Design the cap that closes the rod end of a 20 mm air cylinder at up to 8 bar. Dimensions run back from the circlip's rear face, on the rod's axis.

1. Seat in the housing: 21 mm bore with a 20° lead-in over the first 1.2 mm. The cap goes in from the front.
2. Room: 20.1 mm from the circlip to the flange of the rod bush. The bush's body, 13.95 across and 13.7 long, reaches forward into the cap.
3. The rod is 8 mm. Its lip seal, 8 × 14 × 4 with lips 14.6 across when free, is too stiff to be folded into a closed groove. A wiper on its front, 9.9 across, reaches 2.5 mm forward.
4. An O-ring 18.5 × 1.5 seals the cap in its seat.

The circlip, 22 × 1, takes the thrust. 1,500 a year, 0 to 60 °C.

The seal cannot be folded, so the cap must not enclose its groove. I bore it 14 mm from the rear down to a front wall of 2 mm. The seal is pushed straight in, and the bush follows and closes a groove 4.3 mm long. A 20° lead-in at the rear starts at 14.87 mm, outside the free lips.

The wiper passes through a 10 mm mouth in the front wall. Air on the seal presses that wall with 0.8 × π/4 × (14² − 8²) = 83 N, under 1 MPa in shear round its edge.

Outside, the cap is 20.94 mm in the 21 mm seat and 20 mm long. The O-ring's groove has a floor of 18.6 mm, which squeezes the cord by 0.3 mm, or 20%. It leaves 2.3 mm of wall over the bush.

All of this is round, so the cap is turned from 6061-T6 and anodised. Outside, groove and seal seat are cut in one chucking and stay concentric.

The model, in CadQuery:

```python
"""Front cap."""

import math
import cadquery as cq

LEAD_IN, EDGE_BREAK = 0.3, 0.2
CAP_L = 20
CAP_BORE = 21
RING_LEAD_ANGLE = 20
RING_LEAD_L = 1.2
LEAD_TAPER = 2 * math.tan(math.radians(RING_LEAD_ANGLE))  # on the diameter, in every bore that a seal is pushed into
CAP_FIT = 0.06
CAP_RING_AT, CAP_RING_W, CAP_RING_D = 11, 2, 18.6  # groove of the O-ring
ROD_SEAL_AT = 2
ROD_SEAL_D = 14
WIPER_D = 10  # the cap's mouth


def turned(profile):
    """Revolves (radius, z) corners about z."""
    return cq.Workplane("XZ").polyline(profile).close().revolve(360, (0, 0), (0, 1))


def cap_profile():
    r = (CAP_BORE - CAP_FIT) / 2
    return [(r, 0), (r, CAP_L - LEAD_IN), (r - LEAD_IN, CAP_L)]


def cap_bore_profile():
    """From the rear: the lead-in, the seat of bush and rod seal, and the wiper's mouth."""
    seat, mouth = ROD_SEAL_D / 2, WIPER_D / 2
    return [(seat + RING_LEAD_L * LEAD_TAPER / 2, CAP_L), (seat, CAP_L - RING_LEAD_L), (seat, ROD_SEAL_AT),
            (mouth + EDGE_BREAK, ROD_SEAL_AT), (mouth, ROD_SEAL_AT - EDGE_BREAK), (mouth, 0)]


ring_groove = (
    cq.Workplane("XY")
    .workplane(offset=CAP_RING_AT)
    .circle(CAP_BORE / 2)
    .circle(CAP_RING_D / 2)
    .extrude(CAP_RING_W)
)
cap = turned([*cap_profile(), *cap_bore_profile()]).cut(ring_groove)

result = cap
```
